- Holds a small camera, looking straight down, in front of the moving tool plate of a dispensing head.
- Datum: x from the lens axis, to the right as seen from the front, y forward from the plate's face, z up from the camera's lower face.
- Camera: 29 wide, 42 tall, rear face at y 31.5; M3 threads only 4 deep at x 0, z 10 and 32. With lens and plug it weighs about 0.17 kg; the lens axis is at y 46.
- Tool plate: M4 countersunk screws come through from behind at (x -12, z 10) and (x 12, z 32) and reach 8 beyond its face.
- The head starts and stops at about 5 m/s². The picture is used to place glue, so the camera must not shift.
- 200 a year.

The load is at most about 2.5 N, when the head starts upward: 0.17 kg × (9.8 + 5) m/s². So only stiffness and the screws matter. A solid block fills the 31.5 mm between plate and camera; a bent bracket would be lighter, but could be knocked out of line.

The block is 38 wide and 42 tall, as tall as the camera, and is milled from 6061 bar.

The camera's threads are short. Its two screws therefore go in from the back, in counterbores 15 deep that leave 16.5 mm under the heads. An M3 x 20 then enters the camera by 3.5 mm and cannot bottom. They are tightened before the block goes on the plate.

Two M4 threads, 10 deep, take the plate's screws. They lie on a diagonal, 24 mm apart across and 22 mm in height, either side of the camera's screws, so the block is held against turning.

The model, in CadQuery:

```python
"""Camera mount. Its back lies on y = 0 and the camera is toward -y, so the brief's y has the opposite sign here.

PLATE_FACE and CAMERA_AT are measured from the machine's origin; only their difference counts.
"""

import math
import cadquery as cq

PLATE_FACE = -80
CAMERA_AT = (-11, -126)
CAMERA = (29, 29, 42)
CAMERA_MOUNT_W, CAMERA_MOUNT_SCREWS, CAMERA_SCREWS = 38, [(-12, 10), (12, 32)], [(0, 10), (0, 32)]
PITCH = {3: 0.5, 4: 0.7, 5: 0.8, 6: 1, 8: 1.25, 10: 1.5}
CORE = {3: 2.5, 4: 3.3, 5: 4.2, 6: 5, 8: 6.8, 10: 8.5}
CLEAR = {3: 3.4, 4: 4.5, 5: 5.5, 6: 6.6, 8: 9, 10: 11}
HEAD_ROOM = {3: 6.5, 4: 8, 5: 9.5}
POINT = math.tan(math.radians(20))  # a 140 degree drill's point, per unit of radius


def tap(size, depth):
    """A blind thread, drilled three pitches deeper."""
    r, floor = CORE[size] / 2, depth + 3 * PITCH[size]
    return (
        cq.Workplane("XY")
        .polyline([
            (0, 0), (size / 2, 0), (size / 2, -depth), (r, -depth), (r, -floor), (0, -floor - r * POINT),
        ])
        .close()
        .revolve(360, (0, 0, 0), (0, 1, 0))
    )


CAMERA_BACK = CAMERA_AT[1] + CAMERA[1] / 2

deep = PLATE_FACE - CAMERA_BACK
mount = (
    cq.Workplane("XZ")
    .box(CAMERA_MOUNT_W, CAMERA[2], deep, centered=(True, False, False))
    .pushPoints(CAMERA_SCREWS)
    .circle(CLEAR[3] / 2)
    .cutBlind(deep)
    .pushPoints(CAMERA_SCREWS)
    .circle(HEAD_ROOM[3] / 2)
    .cutBlind(deep - 16.5)
)
for x, z in CAMERA_MOUNT_SCREWS:
    mount = mount.cut(tap(4, 10).translate((x, 0, z)))

result = mount
```
